This housing turns on a painting robot's base and carries the shoulder. Its lower joint is z = 0, the swivel axis x = y = 0, x forward, y left.

- Below: iron housing, twelve M6 on Ø246, two Ø6 dowels.
- Swivel motor: 80 mm square, upright at x = −69, reaching z = 210. It lifts out upward.
- Shoulder axis: x = 200, z = 190. The reducer's face is at y = 45, with a Ø132 pilot and twelve M6 on Ø146. Behind it, on the same axis, sits a motor with a Ø70 pilot and four M6 on Ø90.
- Arm: a Ø187 hub right of y = 43. It leans 66° back and 121° forward, to stops on this housing.
- Cable duct: flat face at y = −104, Ø26 passage at x = 24, z = 162.
- Lifting: two M10 eyebolts on top, at x = 52, y = ±90, carry the whole robot, 110 kg.

Peak shoulder torque is 810 N m, top speed 185°/s. The inside is pressurised; lids close the top and the motor's end. We build 300 a year.

It moves with the arm, so it is aluminium A356, heat treated to T6. The hollow shape and 300 a year point to sand casting, on its side over cores.

A Ø264 column with 8 mm walls surrounds the upright motor. A slanting bracket grows from it to a Ø185 drum, 90 long, for the shoulder drive. Reducer and motor share one web in the drum, 10.5 mm thick under the motor. Both pilots are cut from the reducer's side in one clamping, so the motor's shaft lines up with the reducer.

A bay is taken out of the column for the arm's hub. Behind it a 25° ramp carries the rear buffer, and a lug in the bay carries the front one, 103 mm from the shoulder axis: 810 / 0.103 = 7.9 kN from the motor alone. An outstretched arm that runs into it at full speed hits harder: roughly 25 kg m² at 3.23 rad/s carries 25 × 3.23² / 2 = 130 J, and over all 7 mm of the buffer's urethane that is still 130 / 0.007 = 19 kN on average. If the motor is still driving, its push comes on top: 19 + 7.9 = 27 kN. The rear buffer is as thick, so the ramp takes much the same blow. The lug, the wall behind it and the ramp must be checked for this blow before the part is made. The duct's flat has 3 mm of stock for milling. The second dowel below sits in a slot, so the dowels' spacing may scatter.

The part in CadQuery (millimetres):

```python
"""Turret. The lower joint lies at z = 210 here, so heights are 210 more than in the brief. J1 is the swivel, J2 the shoulder, J3 the elbow."""

from math import cos, radians, sin, tan
import cadquery as cq

SHOULDER_X, SHOULDER_Z = 200, 400
RANGE = {"J2": (-65, 120)}
DRAFT = 1.2
LEAD_IN = 0.5
CORD, CORD_GAP = 2, 1.5  # O-rings, squeezed by a quarter
BUFFER, BUFFER_FOOT, OVERRUN = 10, 3, 1  # J2 and J3 meet urethane this thick, so many degrees past their range
PITCH = {5: 0.8, 6: 1.0, 10: 1.5}
TAP_DRILL = {4: 3.3, 5: 4.2, 6: 5.0, 10: 8.5}
UP = RIGHT = 1
DOWN = LEFT = -1


def face_y(y):
    return cq.Plane((0, y, 0), (1, 0, 0), (0, -1, 0))


def face_z(z):
    return cq.Plane((0, 0, z), (1, 0, 0), (0, 0, 1))


def tilted(origin, angle):
    """A level plane turned about y."""
    a = radians(angle)
    return cq.Plane(origin, (cos(a), 0, -sin(a)), (sin(a), 0, cos(a)))


def polar(r, angle, centre=(0, 0)):
    return centre[0] + r * cos(radians(angle)), centre[1] + r * sin(radians(angle))


def ring(d, count, start=None, centre=(0, 0)):
    """A bolt circle, by default half a step off the x axis."""
    return [polar(d / 2, (180 / count if start is None else start) + 360 * k / count, centre) for k in range(count)]


def grid(us, vs):
    return [(u, v) for u in us for v in vs]


def drilled(on, way, at, d, depth):
    """Drilled holes whose mouths lie on a plane and open toward its side `way`."""
    return cq.Workplane(on).pushPoints(at).circle(d / 2).extrude(-way * depth)


def tapped(on, way, at, d, length=0, grip=0, through=0):
    """Threads that start on the plane, for screws whose heads bear `grip` off it toward `way`."""
    thread = through or round(length - grip + 1.5 * PITCH[d] + 0.05, 1)
    depth = through or thread + 2 * PITCH[d]
    return drilled(on, way, at, TAP_DRILL[d], depth).union(drilled(on, way, at, d, thread))


MOTOR_PILOT, MOTOR_CIRCLE = 70, 90
MOTOR_PILOT_HEIGHT = 2.5
UNIT_PILOT, UNIT_CIRCLE, UNIT_FLANGE = (132, 6), 146, 20
J1_MOUNT_Z = 196
COLUMN_R, COLUMN_Z, COLUMN_TOP, COLUMN_WALL, COLUMN_MOUTH = 132, 210, 395, 8, 117
FLAT_Y, FLAT_Z, FLAT_STOCK, BAY_X = -104, 346, 3, 92
EYEBOLTS = grid((52,), (-90, 90))
DRUM_R, DRUM_Y, DRUM_END, DRUM_ROOM = 92.5, 45, 135, 76
RAMP_ANGLE, RAMP_X, RAMP_Y = 25, 27, (-67, 45)  # room for the upper arm when it leans right back
J2_MOTOR_Y = 62
J2_FLOOR_Y = DRUM_Y + UNIT_PILOT[1] + 0.5
SHOULDER = (SHOULDER_X, SHOULDER_Z)
DUCT_X = 24
DUCT_Z = 372
DUCT_BORE = 26
DUCT_RING = 29
DUCT_DOWELS = [(-5, 374), (70, 387)]
HOUSING_CIRCLE = 246
HOUSING_DOWELS = ring(HOUSING_CIRCLE, 2, 90)
DOWEL_SLOT = (6, 8)  # the second dowel of a pair lies in a slot that points at the first
J2_BUFFER, J2_BUFFER_HOLES = (16, 68), grid((0,), (-27, 27))
PURGE_X = SHOULDER_X + 54
HUB_R = 93.5
BEAM_Y = (-62, 40)
ARM_PARTING = sum(BEAM_Y) / 2
RIB_END = -22
J2_BACK_STOP = tilted((64, ARM_PARTING, COLUMN_TOP + (RAMP_X - 64) * tan(radians(RAMP_ANGLE))), RAMP_ANGLE)
J2_FRONT_ANGLE = RANGE["J2"][1] + OVERRUN - RIB_END
J2_FRONT_STOP = tilted(
    tilted((SHOULDER_X, 0, SHOULDER_Z), J2_FRONT_ANGLE).toWorldCoords((HUB_R + 1.5 + J2_BUFFER[0] / 2, 8, -BUFFER)).toTuple(),
    J2_FRONT_ANGLE)

HOUSING_SCREWS = tapped(face_z(COLUMN_Z), DOWN, ring(HOUSING_CIRCLE, 12), 6, 25, COLUMN_Z - J1_MOUNT_Z)
EYEBOLT_STUDS = tapped(face_z(COLUMN_TOP), UP, EYEBOLTS, 10, 17, 0)
TOP_COVER_SCREWS = tapped(face_z(COLUMN_TOP), UP, [polar(123.5, a) for a in (85, 132, 180, 222)] + grid((-32, 11), (FLAT_Y + 8,)), 5, 20, 10.8)
DUCT_SCREWS = tapped(face_y(FLAT_Y), RIGHT, [(-2, 361), (-2, 387), (83, 355), (83, 389)], 5, 25, 15)
J2_CASE_SCREWS = tapped(face_y(DRUM_Y), RIGHT, ring(UNIT_CIRCLE, 12, centre=SHOULDER), 6, 30, UNIT_FLANGE)
J2_STOP_SCREWS = [tapped(on, UP, J2_BUFFER_HOLES, 5, 10, BUFFER_FOOT) for on in (J2_BACK_STOP, J2_FRONT_STOP)]
J2_MOTOR_SCREWS = tapped(face_y(J2_MOTOR_Y), LEFT, ring(MOTOR_CIRCLE, 4, 45, SHOULDER), 6, through=J2_MOTOR_Y - J2_FLOOR_Y)
PURGE_BRACKET_SCREWS = tapped(face_y(J2_MOTOR_Y), LEFT, grid((PURGE_X,), (SHOULDER_Z, SHOULDER_Z - 12)), 4, through=J2_MOTOR_Y - J2_FLOOR_Y)
J2_PLUG = tapped(face_y(J2_MOTOR_Y), LEFT, [polar(52, 90, SHOULDER)], 6, through=J2_MOTOR_Y - J2_FLOOR_Y)
DRUM_COVER_SCREWS = tapped(face_y(DRUM_END), LEFT, ring(167, 8, 0, SHOULDER), 5, 20, 10.8)


def outline(*corners):
    """A sketch through corners (u, v) or (u, v, radius)."""
    sketch = cq.Sketch().face(cq.Wire.makePolygon([cq.Vector(c[0], c[1], 0) for c in corners], close=True))
    for corner in corners:
        if len(corner) == 3:
            u, v, r = corner
            sketch = sketch.reset().vertices(cq.NearestToPointSelector((u, v, 0))).fillet(r)
    return sketch.reset()


def prism_x(x, length, *corners):
    """Corners (y, z), drawn from x toward +x."""
    return cq.Workplane("YZ", origin=(x, 0, 0)).placeSketch(outline(*corners)).extrude(length)


def prism_y(y, length, *corners):
    """Corners (x, z), drawn from y toward -y."""
    return cq.Workplane("XZ", origin=(0, y, 0)).placeSketch(outline(*corners)).extrude(length)


def turned_drum(*profile):
    """Revolves corners (radius, y) about the shoulder's axis."""
    return cq.Workplane("XY", origin=(SHOULDER_X, 0, SHOULDER_Z)).placeSketch(outline(*profile)).revolve(360, (0, 0, 0), (0, 1, 0))


def seat(y, way, d, depth, at):
    """A bored H7 recess with a lead-in."""
    r = d / 2
    return (
        cq.Workplane("XY", origin=(at[0], 0, at[1]))
        .polyline([(0, y + way * depth), (r, y + way * depth), (r, y + way * LEAD_IN), (r + LEAD_IN, y), (0, y)])
        .close()
        .revolve(360, (0, 0, 0), (0, 1, 0))
    )


def ramp_z(x, wall=0):
    return COLUMN_TOP + (RAMP_X - x) * tan(radians(RAMP_ANGLE)) - wall / cos(radians(RAMP_ANGLE))


def arm_bay(wall=0):
    """What the upper arm and its hub sweep."""
    far = DRUM_Y + (19 if wall else 0)
    bay = prism_y(far, 220, (170, 275 - 1.3 * wall), (BAY_X - wall, 330 - wall / 2, 12 + wall), (BAY_X - wall, 420), (170, 420))
    ramp = prism_y(RAMP_Y[1] + wall, RAMP_Y[1] - RAMP_Y[0] + 2 * wall, (0, ramp_z(0, wall)), (120, ramp_z(120, wall)), (120, 420), (0, 420))
    return bay.union(ramp)


def pedestal(wall=0):
    """The slanting bracket that carries the drum."""
    near = DRUM_Y + (19 if wall else 0)
    side = (
        cq.Workplane("XZ", origin=(0, near, 0))
        .polyline([(10, COLUMN_Z + 3), (110, COLUMN_Z + 3), (255, 329), (255, COLUMN_TOP - 3), (10, COLUMN_TOP - 3)])
        .close()
    )
    if wall:
        side = side.offset2D(-wall)
    front = prism_x(0, 300, (0, 200), (58 - wall, 200), (124 - wall, 322, 30), (124 - wall, 420), (0, 420))
    return side.extrude(near - DRUM_END, taper=DRAFT).intersect(front)


def turret_outside():
    flat = FLAT_Y - FLAT_STOCK
    duct_pad = (
        cq.Workplane("XZ", origin=((40 + BAY_X) / 2, flat, (FLAT_Z + COLUMN_TOP) / 2))
        .rect(BAY_X - 40, COLUMN_TOP - FLAT_Z)
        .extrude(-30)
    )
    stop = [J2_FRONT_STOP.toWorldCoords((u, 0, 0)) for u in (-J2_BUFFER[0] / 2, 24)]
    lug = prism_y(DRUM_Y + 2, 78, *[(p.x, p.z) for p in stop], (BAY_X - 4, 326), (BAY_X - 4, 363), (107, 357, 3))  # the J2 stop's lug
    return (
        cq.Workplane("XY", origin=(0, 0, COLUMN_Z))
        .circle(COLUMN_R)
        .extrude(COLUMN_TOP - COLUMN_Z)
        .cut(prism_x(-150, 300, (flat, FLAT_Z), (flat, 420), (-150, 420), (-150, FLAT_Z - 6)))
        .union(duct_pad)
        .cut(arm_bay())
        .union(lug)
        .union(pedestal())
        .union(turned_drum((0, DRUM_Y), (DRUM_R, DRUM_Y), (DRUM_R - 1.6, DRUM_END), (0, DRUM_END)))
    )


def turret_room():
    inner = COLUMN_R - COLUMN_WALL
    column = outline(
        (0, COLUMN_Z - 8), (COLUMN_MOUTH, COLUMN_Z - 8), (COLUMN_MOUTH, COLUMN_Z + 20, 5), (inner, COLUMN_Z + 34, 5), (inner, COLUMN_TOP - 30, 5),
        (COLUMN_MOUTH - 1, COLUMN_TOP - 17, 5), (COLUMN_MOUTH - 1, COLUMN_TOP + 8), (0, COLUMN_TOP + 8))
    roof = (
        cq.Workplane("XZ", origin=(RAMP_X + 48, 150, COLUMN_TOP + 10))
        .rect(160, 40)
        .extrude(300)
        .edges("|Y")
        .fillet(4)
    )
    return (
        cq.Workplane("XZ")
        .placeSketch(column)
        .revolve(360, (0, 0, 0), (0, 1, 0))
        .cut(prism_x(-150, 300, (FLAT_Y + 16, FLAT_Z - 2, 5), (FLAT_Y + 16, 420), (-150, 420), (-150, FLAT_Z - 30)))
        .cut(roof)
        .cut(arm_bay(COLUMN_WALL))
        .union(pedestal(COLUMN_WALL))
        .cut(cq.Workplane(face_z(COLUMN_TOP)).pushPoints(EYEBOLTS).circle(11).extrude(-29, taper=3))
        .cut(cq.Workplane(J2_BACK_STOP).pushPoints(J2_BUFFER_HOLES).circle(8).extrude(-15, taper=5))
        .union(turned_drum((0, J2_MOTOR_Y + 2), (DRUM_ROOM, J2_MOTOR_Y + 2, 4), (DRUM_ROOM, DRUM_END + 5), (0, DRUM_END + 5)))
    )


turret = turret_outside().cut(turret_room())
turret = turret.cut(
    cq.Workplane("XZ", origin=(0, FLAT_Y, FLAT_Z + 30)).rect(2 * COLUMN_R, 60).extrude(FLAT_STOCK + 1))

# under
dowel_slot = (
    cq.Workplane("XY", origin=(*HOUSING_DOWELS[1], COLUMN_Z))
    .rect(*DOWEL_SLOT)
    .extrude(9)
    .edges("|Z")
    .fillet(2.5)
)
turret = (
    turret.cut(HOUSING_SCREWS)
    .cut(drilled(face_z(COLUMN_Z), DOWN, HOUSING_DOWELS[:1], 6, 9))
    .cut(dowel_slot)
)

# right
grease_way = (
    cq.Workplane("XZ", origin=(SHOULDER_X, J2_FLOOR_Y, SHOULDER_Z + 42))
    .rect(18, 38)
    .extrude(-3)
    .edges("|Y")
    .fillet(6)
)
turret = (
    turret.cut(seat(DRUM_Y, RIGHT, UNIT_PILOT[0], J2_FLOOR_Y - DRUM_Y, SHOULDER))
    .cut(drilled(face_y(J2_FLOOR_Y), RIGHT, [SHOULDER], MOTOR_PILOT, J2_MOTOR_Y + 3 - J2_FLOOR_Y))  # the motor's pilot, true to the reducer's
    .cut(grease_way)  # leads the grease from its plug to the gears
    .cut(drilled(face_y(FLAT_Y), RIGHT, [(DUCT_X, DUCT_Z)], DUCT_RING + 2 * CORD + 0.2, CORD_GAP))
    .cut(seat(FLAT_Y + CORD_GAP, RIGHT, DUCT_BORE, 17, (DUCT_X, DUCT_Z)))
    .cut(J2_CASE_SCREWS)
    .cut(DUCT_SCREWS)
    .cut(drilled(face_y(FLAT_Y), RIGHT, DUCT_DOWELS, 6, 11))
)

# left
turret = (
    turret.cut(drilled(face_y(J2_MOTOR_Y + 2), LEFT, [SHOULDER], 140, 2))
    .cut(J2_MOTOR_SCREWS)
    .cut(J2_PLUG)
    .cut(PURGE_BRACKET_SCREWS)
    .cut(DRUM_COVER_SCREWS)
)

# top and stops
for holes in (TOP_COVER_SCREWS, EYEBOLT_STUDS, *J2_STOP_SCREWS):
    turret = turret.cut(holes)

# home marks
column_mark = (
    cq.Workplane("YZ", origin=(COLUMN_R - 3, 0, COLUMN_Z + 6))
    .circle(1.5)
    .extrude(4)
    .rotate((0, 0, 0), (0, 0, 1), 60)
)
drum_mark = (
    cq.Workplane("YZ", origin=(SHOULDER_X + DRUM_R - 3, DRUM_Y + 6, SHOULDER_Z))
    .circle(1.5)
    .extrude(4)
    .rotate((SHOULDER_X, 0, SHOULDER_Z), (SHOULDER_X, 1, SHOULDER_Z), 40)
)
turret = turret.cut(column_mark).cut(drum_mark)

turret = turret.cut(seat(J2_MOTOR_Y, LEFT, MOTOR_PILOT, MOTOR_PILOT_HEIGHT, SHOULDER))  # the motor's lead-in

result = turret
```
